Please design the floor for a small rink robot's gear: two a year, splashed, down to -5 °C. Millimetres from the rear axle's middle, x forward, y left. Rails carry it at y ±148 to ±186; cross supports lie at x 0, 102 and 300. Room: x -87 to 400, y ±177. Worst load between supports: an 8 N battery at (180,20), tripled by jolts.

M4 screws: (-55,±165), (144/255/290/330,-160), (82/160,123/157), (276/336,169), (-32/42,40.5/91.5), (-65/43,-98/10), (290/330,-136), (123/237,20), (144/255,-42/82).
M3: (84,-137/-83/-47/7), (135/245,-145/-55).
Frame screw heads, 7.6 wide, rise through it: (±16.5/105/313,±156), (313,±53).
Cover tabs, 16 x 2: lengthwise (108.4/221.6,-167/89), crosswise (65/265,-110.1/32.1).
Passing through: 8 mm hose (48,-120); 16 mm bung (-49,-44); 17.5 x 6 motor plugs (120,-98).

This floor carries gear but no wheel load, so it can be plastic: clear acrylic, 4 mm thick, 434 x 352, laser-cut.

The battery sits between supports 198 apart. Tripled to 24 N, it makes 24 x 198 / 4 = 1.2 N m, or about 4.5 MPa on a 100 mm wide strip, which acrylic stands.

The frame's screw heads get 9 mm holes, so those screws clamp metal only and can be fully tightened. The cover's tabs get slots 0.2 larger each way, with a 4.5 mm round at the middle where the beam pierces. The bung has a 20 mm hole, the hose 12, and the motor plugs a 12 x 34 slot. There is also a window between x 190 and 285. Corners are rounded to 8.

The model, in CadQuery:

```python
"""Deck."""

import cadquery as cq

SIDES = (-1, 1)  # right, left
SEAM = 0.2
CLEAR = {2: 2.4, 2.5: 2.9, 3: 3.4, 4: 4.5, 6: 6.6}  # holes for screws
DECK_T = 4
DECK_Y = 176
DECK_X = (-82, 352)
DECK_R = 8
RAIL_X = (-70, 484)
CROSS_X = (92, 300)
CROSS_BOLT_U = 13
FRAME_BOLT_Y = (156, 181)
DECK_BOLT = (-55, 165)
HEAD_HOLE = 9
DECK_WINDOW, WINDOW_R = ((190, 285), (106, 142)), 12
NOSE_BOLT_Y = 53
MOUNT_PITCH = 33
SADDLE_X = (82, 160)
SADDLE_BOLT_Y = (123, 157)
PUMP_AT = (-38, 66)
PUMP_FEET_X = (6, 80)
PUMP_FEET_Y = 25.5
BATH_AT = (-11, -44)
BATH_EAR = 54
BATH_DRAIN_BACK = 38
DRAIN_HOLE = 20
FEED_DOWN_AT = (48, -120)
FEED_HOLE = 12
COVER_TOP_X = (60, 270)
COVER_TOP_Y = (-172, 94)
COVER_T = 2
TAB_W = 16
COVER_RIM = 4  # the top stands out beyond the walls, and its slots shut their tabs in
COVER_X, COVER_Y = ((low + COVER_RIM, high - COVER_RIM) for low, high in (COVER_TOP_X, COVER_TOP_Y))
COVER_TABS = 0.28  # of a wall's length, to each side of its middle
RIBS_X = (144, 255)
POSTS_Y = (-42, 82)
RAIL_POST_Y = -160
POSTS, RAIL_POSTS = [(x, y) for x in RIBS_X for y in POSTS_Y], [(x, RAIL_POST_Y) for x in RIBS_X]
BOX_AT = (310, -170)
BOX_BOLT_X = 20
BOX_BOLT_Y = (-136, -160)
BATTERY_AT = (180, 20)
BATTERY_BOLT = 57
CONVERTERS = ((84, -110), (84, -20))
CONVERTER_PITCH = 54
SERVICE_BOLTS = ((276, 169), (336, 169))
BOARD_HOLE_IN = 5
MAIN_AT = (190, -100)
MAIN_SIZE = (120, 100)
MOTOR_HOLE = (120, -98)


def mid(pair):
    return (pair[0] + pair[1]) / 2


def span(pair):
    return pair[1] - pair[0]


def grid(dx, dy, x=0, y=0):
    """The corners of a rectangle of these half sizes."""
    return [(x + i * dx, y + j * dy) for i in SIDES for j in SIDES]


FRONT_BOLT_X = RAIL_X[1] - CROSS_BOLT_U  # frame bolts here lie ahead of the deck and get no holes in it
CROSS_BOLTS = [(x + CROSS_BOLT_U, y) for x in CROSS_X for y in FRAME_BOLT_Y] + [(FRONT_BOLT_X, FRAME_BOLT_Y[0])]
NOSE_BOLTS = [(x, s * NOSE_BOLT_Y) for x in (CROSS_X[1] + CROSS_BOLT_U, FRONT_BOLT_X) for s in SIDES]
MOUNT_BOLTS = [(j * MOUNT_PITCH / 2, FRAME_BOLT_Y[0]) for j in SIDES]
SADDLE_BOLTS = [[(x, y) for x in SADDLE_X] for y in SADDLE_BOLT_Y]
PUMP_FEET = [(PUMP_AT[0] + x, PUMP_AT[1] + s * PUMP_FEET_Y) for x in PUMP_FEET_X for s in SIDES]
BATH_BOLTS = grid(BATH_EAR, BATH_EAR, *BATH_AT)
BOX_BOLTS, BOX_RAIL_BOLTS = ([(BOX_AT[0] + j * BOX_BOLT_X, y) for j in SIDES] for y in BOX_BOLT_Y)
BATH_DRAIN_AT = (BATH_AT[0] - BATH_DRAIN_BACK, BATH_AT[1])
BATTERY_BOLTS = [(BATTERY_AT[0] + j * BATTERY_BOLT, BATTERY_AT[1]) for j in SIDES]
CONVERTER_BOLTS = [(x, y + j * CONVERTER_PITCH / 2) for x, y in CONVERTERS for j in SIDES]
MAIN_POSTS = grid(*(v / 2 - BOARD_HOLE_IN for v in MAIN_SIZE), *MAIN_AT)
SIDE_WALL_L, END_WALL_L = span(COVER_X), span(COVER_Y) - 2 * COVER_T
SIDE_TABS = grid(COVER_TABS * SIDE_WALL_L, (span(COVER_Y) - COVER_T) / 2, mid(COVER_X), mid(COVER_Y))
END_TABS = grid((span(COVER_X) - COVER_T) / 2, COVER_TABS * END_WALL_L, mid(COVER_X), mid(COVER_Y))


def both(points):
    return [(x, s * y) for s in SIDES for x, y in points]


def deck_bolts(side):
    """x and distance from the middle of the screws that pass through both the deck and a rail."""
    return [DECK_BOLT, *([*SADDLE_BOLTS[1], *SERVICE_BOLTS] if side > 0 else [(x, -y) for x, y in (*RAIL_POSTS, *BOX_RAIL_BOLTS)])]


def area(u, v, r):
    """A rectangle between two pairs of limits."""
    return cq.Sketch().push([(mid(u), mid(v))]).rect(span(u), span(v)).reset().vertices().fillet(r)


def about(size, middle=0):
    return middle - size / 2, middle + size / 2


heads = [(x, y) for x, y in both(CROSS_BOLTS + MOUNT_BOLTS) + NOSE_BOLTS if x < DECK_X[1] and abs(y) < DECK_Y]

deck = (
    cq.Workplane("XY")
    .placeSketch(area(DECK_X, about(2 * DECK_Y), DECK_R))
    .extrude(DECK_T)
    .faces(">Z")
    .workplane(origin=(0, 0, 0))
    .pushPoints([(x, s * y) for s in SIDES for x, y in deck_bolts(s)])
    .hole(CLEAR[4])
    .pushPoints([*SADDLE_BOLTS[0], *PUMP_FEET, *BATH_BOLTS, *BOX_BOLTS, *BATTERY_BOLTS, *POSTS])
    .hole(CLEAR[4])
    .pushPoints([*CONVERTER_BOLTS, *MAIN_POSTS])
    .hole(CLEAR[3])
    .pushPoints(heads)
    .hole(HEAD_HOLE)  # the frame's screw heads stand free in these
    # The slots that take the tabs of the cover's four walls.
    .pushPoints(SIDE_TABS)
    .rect(TAB_W + SEAM, COVER_T + SEAM)
    .cutBlind(-DECK_T)
    .pushPoints(END_TABS)
    .rect(COVER_T + SEAM, TAB_W + SEAM)
    .cutBlind(-DECK_T)
    .pushPoints(SIDE_TABS + END_TABS)
    .hole(CLEAR[4])  # where the beam pierces each slot
    .pushPoints([FEED_DOWN_AT])
    .hole(FEED_HOLE)
    .pushPoints([BATH_DRAIN_AT])
    .hole(DRAIN_HOLE)
)
windows = (
    cq.Workplane("XY")
    .placeSketch(area(about(12, MOTOR_HOLE[0]), about(34, MOTOR_HOLE[1]), 5), area(*DECK_WINDOW, WINDOW_R))
    .extrude(DECK_T)
)

result = deck.cut(windows)
```
